Cover the rear half of the robot's base. Datum: the body's axis, x right, y forward, heights from the floor, angles from the right.

- The skin's radius is 225. The front half meets yours at y 0. A light ring of inside radius 225.4 overlaps from 272 up.
- Steel plates to screw to, M4 from below: undersides at 36, threads (±26, -205), and at 84, threads (±172, -118). They reach out to radius 218.5 and 220.
- Charging contacts, 25 x 10, pass out at the rear at 92 and 114.
- A sonar in a 16 mm sleeve looks out at the rear, at 187.
- Charging socket, 16 mm thread: at -25 degrees, 240 high.
- Hand switch behind a plug for a 50 mm hole: -11 degrees, 242 high.
- A 172 x 60 label goes on at the rear, centred at 241.
- Castors swing out to radius 217.

Luggage knocks it, sills of 12 mm pass beneath, and it comes off for every battery change. 1,000 a year.

Because it comes off often, the skirt has only four screws, in lugs with open slots: two under each steel plate. It is a half cylinder in 3 mm ABS from 31 to 275. Its top edge disappears 3 mm behind the light ring, and its lower edge clears a 12 mm sill by 19.

The mould opens to the rear. The two contact windows, 28 x 12 mm, and the 16 mm sonar hole face that way and are moulded in. The windows leave 1.5 mm beside each contact and 1 mm above and below.

The charging socket and the hand switch sit on the flank, where a moulded hole would need a slide. Their 16.2 and 50 mm holes are drilled afterwards.

Four upright ribs, 1.9 mm thick at the wall and 1.6 mm at their tips, stiffen the wall between heights 102 and 222. The lugs are drafted along the pull. The band behind the label stays plain.

The part in CadQuery (millimetres):

```python
"""Rear skirt."""

import math
import cadquery as cq

BODY_R = 225
WALL = 3  # all large mouldings
INNER_R = BODY_R - WALL
HEIGHT = 1050
SEAM = 0.8  # gap between two covers
DRAFT = 0.012  # slope of the lugs' upper and lower faces
SKIRT_Z = (31, 275)
REAR_SONAR_Z = 187
CONTACT_ZS, CONTACT_WINDOW = (114, 92), (28, 12)
SCAN_Z = 232
SONAR_D = 16
INLET_ANGLE, INLET_Z, INLET_HOLE = -25, 240, 16.2  # GX16 socket for the hand charger
BRAKE_ANGLE, BRAKE_Z, BRAKE_HOLE = -11, 242, 50  # behind a plug, the switch that frees the wheels without power
LUG_W, LUG_SLOT = 20, 4.5
TAIL_LUG = (26, -205)
FLANK_LUG = (172, -118)
SKIRT_RIB_XS = (-145, -100, 100, 145)
PLATE_R = 218.5  # the lower steel plate's rim; the lugs under both plates are drafted from it
CHASSIS_Z = 36
CHASSIS_T = 8
FLOOR = CHASSIS_Z + CHASSIS_T
PIVOT_SIZE = (55, 44, 40)
CASTOR_DECK_Z = FLOOR + PIVOT_SIZE[2]
CASTOR_DECK_T = 8
CASTOR_DECK_TOP = CASTOR_DECK_Z + CASTOR_DECK_T


def polar(r, angle):
    return r * math.cos(math.radians(angle)), r * math.sin(math.radians(angle))


def pairs(*points):
    """Each point on the right and on the left."""
    return [(side * x, y) for x, y in points for side in (1, -1)]


def arc_wall(radii, heights, angles):
    """A piece of tube about z."""
    return (
        cq.Workplane("XZ")
        .moveTo(radii[0], heights[0])
        .lineTo(radii[1], heights[0])
        .lineTo(radii[1], heights[1])
        .lineTo(radii[0], heights[1])
        .close()
        .revolve(angles[1] - angles[0], (0, 0, 0), (0, 1, 0))
        .rotate((0, 0, 0), (0, 0, 1), angles[0])
    )


def drafted_plan(x, tip, length, width, angle):
    """Plan of a piece that runs from its tip out to the wall, where it has its full width."""
    wide = width / 2
    narrow = wide - length / math.tan(math.radians(angle))
    return [(x - narrow, tip), (x - wide, tip - length), (x + wide, tip - length), (x + narrow, tip)]


def inside_wall():
    return cq.Workplane("XY").circle(INNER_R + 1).extrude(HEIGHT, both=True)


def lug(screw, z):
    """A drafted lug from the cover's wall in to a screw, with an open slot. The cover leaves its core along -y;
    z is the underside, and the upper face lies on the plate."""
    x, y = screw
    tip = y + 7
    rim = -math.sqrt(PLATE_R**2 - max(abs(x) - LUG_W / 2, 0) ** 2)
    plan = (
        cq.Workplane("XY", origin=(0, 0, z))
        .polyline(drafted_plan(x, tip, BODY_R + tip, LUG_W + 4, 88))
        .close()
        .extrude(2 * WALL, both=True)
    )
    slot = (
        cq.Workplane("XY", origin=(0, 0, z))
        .center(x, tip)
        .slot2D(2 * (tip - y) + LUG_SLOT, LUG_SLOT, 90)
        .extrude(3 * WALL, both=True)
    )
    return (
        cq.Workplane("YZ", origin=(0, 0, z))
        .polyline(
            [(v, (v - y) * DRAFT) for v in (tip, -BODY_R)]
            + [(v, WALL - (v - rim) * DRAFT) for v in (-BODY_R, tip)]
        )
        .close()
        .extrude(BODY_R, both=True)
        .intersect(plan)
        .cut(slot)
        .intersect(inside_wall())
    )


def upright_rib(x, heights, radius):
    """A thin upright rib on the cover's wall that reaches in to a radius, drafted along the pull."""
    tip = -math.sqrt(radius**2 - x**2)
    return (
        cq.Workplane("XY", origin=(0, 0, heights[0]))
        .polyline(drafted_plan(x, tip, 24, 2.4, 89))
        .close()
        .extrude(heights[1] - heights[0])
        .intersect(inside_wall())
    )


SKIRT_GAP = math.degrees(SEAM / 2 / BODY_R)


def skirt_half():
    """Half the skirt, with lugs under both steel plates and upright ribs."""
    half = arc_wall((INNER_R, BODY_R), SKIRT_Z, (-180 + SKIRT_GAP, -SKIRT_GAP))
    for screws, under in ((pairs(TAIL_LUG), CHASSIS_Z), (pairs(FLANK_LUG), CASTOR_DECK_Z)):
        for screw in screws:
            half = half.union(lug(screw, under - WALL))
    for x in SKIRT_RIB_XS:
        half = half.union(upright_rib(x, (CASTOR_DECK_TOP + 10, SCAN_Z - 10), 215))
    return half


def rear_skirt_moulding():
    rear = cq.Workplane("XZ", origin=(0, -(INNER_R - 4), 0))
    windows = (
        rear.pushPoints([(0, z) for z in CONTACT_ZS])
        .rect(*CONTACT_WINDOW)
        .extrude(10)
        .edges("|Y")
        .fillet(1.5)
    )
    sonar = rear.center(0, REAR_SONAR_Z).circle(SONAR_D / 2).extrude(10)
    return skirt_half().cut(windows).cut(sonar)


def make_rear_skirt():
    skirt = rear_skirt_moulding()
    for angle, z, d in ((INLET_ANGLE, INLET_Z, INLET_HOLE), (BRAKE_ANGLE, BRAKE_Z, BRAKE_HOLE)):
        plane = cq.Plane(
            origin=(*polar(INNER_R - 2, angle), z), xDir=(0, 0, 1), normal=(*polar(1, angle), 0)
        )
        skirt = skirt.cut(cq.Workplane(plane).circle(d / 2).extrude(10))
    return skirt


result = make_rear_skirt()
```
